A vacuum gripper carries its suction cup on a male 1/8 NPT pipe, which enters 6.9 mm when wrench-tight. This piece joins cup and pipe on one centre line, leads the air through and takes a 17 mm spanner. Measured down from the cup's flat top face, 20 mm across, the cup's elastic neck has an 11.2 mm bore for 4.6 mm, with a 0.6 mm chamfer at its mouth, and then a pocket 13.6 mm across; the workpiece can come up to 9.1 mm below that face and must not touch this piece. From the cup's side it also holds a push-in filter disc, 8.08 mm across and 1.5 mm high, with 6.5 mm clear inside.

The cup must seal on it, stay on under a 45 N pull and 90 kPa of vacuum, and come off by hand. We need 20,000 a year, at 8 g each or less, for dusty halls at 10 to 50 °C.

The 8 g limit picks the metal: this shape has about 2.3 cm³, which is 6 g in aluminium 6061-T6 and 19 g in brass. It is round, so it is turned from bar; only the flats are milled. They are 16.9 mm apart, so a 17 mm spanner always fits.

The port is 1/8-27 NPSF, threaded 8 mm deep for the 6.9 mm that the pipe enters. Below the 20 mm head, a 12 mm shank stretches the 11.2 mm neck by 7%, which makes the seal. It is 4.5 mm long against 4.6 mm of neck, so the neck is nipped without play.

A 13.6 mm barb snaps in behind. Its 16° lead-in starts at 11.6 mm, and its edges at full width are rounded to 0.3 mm to spare the neck. The tip's own edge is rounded to 0.3 mm too: at 11.6 mm it is 0.4 mm wider than the 11.2 mm bore that makes the seal, and a sharp one would scrape it. The radius leaves the flat end 11.1 mm across, so that it enters the bore freely. The spigot ends at 8.5 mm, 0.6 mm short of the workpiece. The filter seat is 8 mm H8 and 2 mm deep, so the disc sits 0.5 mm inside the end.

The part in CadQuery (millimetres):

```python
"""Fitting."""

from math import ceil, radians, tan
import cadquery as cq

NECK_D = 20
HEAD_D = NECK_D
HEAD_H = 8
TOP_D = 13.5
CONE_H = 1.5
FLATS = 16.9  # 17 with all its tolerance below, so that a 17 mm spanner always fits
PORT_PITCH = 25.4 / 27
PORT_FLANKS = 60
PORT_ROOT_D = 10.1  # gives a pitch diameter of 9.43 after anodising
PORT_ROOT_W = 0.1  # a dryseal thread is cut almost sharp, so that roots and crests seal
PORT_MINOR_D = 8.75
PORT_MOUTH_D = 10.8
PORT_DEPTH = 8  # a wrench-tight pipe enters 6.9, and one turn more at its smallest
PORT_DRILL_DEPTH = 10
DRILL_ANGLE = 118
BORE_D = 6.5
SHANK_D = 12
SHANK_L = 4.5
BARB_D = 13.6  # ring barb; the wetted neck goes over it with 15 to 30 N, and dry it holds about 75 N
BARB_L = 4
BARB_LEAD = 16  # of its lead-in; a blunter one would roll the neck inward
TIP_D = 11.6  # finds the neck's chamfer
SPIGOT_R = 0.3  # on the edges of tip and barb, which would scrape the neck, and in the shank's corners
SEAT_D = 8  # H8, for a push-in filter disc of that size
SEAT_DEPTH = 2
SEAT_LEAD = 0.3
SEAT_R = 0.2
SPIGOT_L = SHANK_L + BARB_L
LEAD_L = (BARB_D - TIP_D) / 2 / tan(radians(BARB_LEAD))


def thread_turn():
    """One turn of the port thread's groove; it stays just clear of the next turn."""
    root, width = PORT_ROOT_D / 2, 0.98 * PORT_PITCH
    inner = root - (width - PORT_ROOT_W) / 2 / tan(radians(PORT_FLANKS / 2))
    helix = cq.Wire.makeHelix(PORT_PITCH, PORT_PITCH, inner)
    return (
        cq.Workplane("XZ")
        .polyline([(inner, -width / 2), (root, -PORT_ROOT_W / 2), (root, PORT_ROOT_W / 2), (inner, width / 2)])
        .close()
        .sweep(helix, isFrenet=True)
    )


head, shank, barb, seat = HEAD_D / 2, SHANK_D / 2, BARB_D / 2, SEAT_D / 2
bore, minor, mouth = BORE_D / 2, PORT_MINOR_D / 2, PORT_MOUTH_D / 2
seat_z, drill_z = SEAT_DEPTH - SPIGOT_L, HEAD_H - PORT_DRILL_DEPTH
groove = thread_turn()

# Head and barbed spigot
outside = (
    cq.Sketch()
    .polygon([(0, -SPIGOT_L), (TIP_D / 2, -SPIGOT_L), (barb, LEAD_L - SPIGOT_L), (barb, -SHANK_L), (shank, -SHANK_L),
              (shank, 0), (head, 0), (head, HEAD_H - CONE_H), (TOP_D / 2, HEAD_H), (0, HEAD_H), (0, -SPIGOT_L)])
    .vertices(cq.selectors.BoxSelector((TIP_D / 2 - 1, -SPIGOT_L - 1, -1), (barb + 1, 1, 1)))
    .fillet(SPIGOT_R)
)
fitting = cq.Workplane("XZ").placeSketch(outside).revolve(360, (0, 0, 0), (0, 1, 0))

# Spanner flats
fitting = fitting.intersect(cq.Workplane("XY").box(2 * HEAD_D, FLATS, 2 * HEAD_D))

# Air passage: filter seat, bore and chamfered port
passage = (
    cq.Sketch()
    .polygon([(0, -SPIGOT_L), (seat + SEAT_LEAD, -SPIGOT_L), (seat, SEAT_LEAD - SPIGOT_L), (seat, seat_z), (bore, seat_z),
              (bore, drill_z - (minor - bore) / tan(radians(DRILL_ANGLE / 2))), (minor, drill_z),
              (minor, HEAD_H - (mouth - minor)), (mouth, HEAD_H), (0, HEAD_H), (0, -SPIGOT_L)])
    .vertices(cq.selectors.NearestToPointSelector((seat, seat_z, 0)))
    .fillet(SEAT_R)
)
fitting = fitting.cut(cq.Workplane("XZ").placeSketch(passage).revolve(360, (0, 0, 0), (0, 1, 0)))

# Port thread
for turn in range(ceil(PORT_DEPTH / PORT_PITCH)):
    fitting = fitting.cut(groove.translate((0, 0, HEAD_H - PORT_DEPTH + turn * PORT_PITCH)), clean=False)

result = fitting.clean()
```
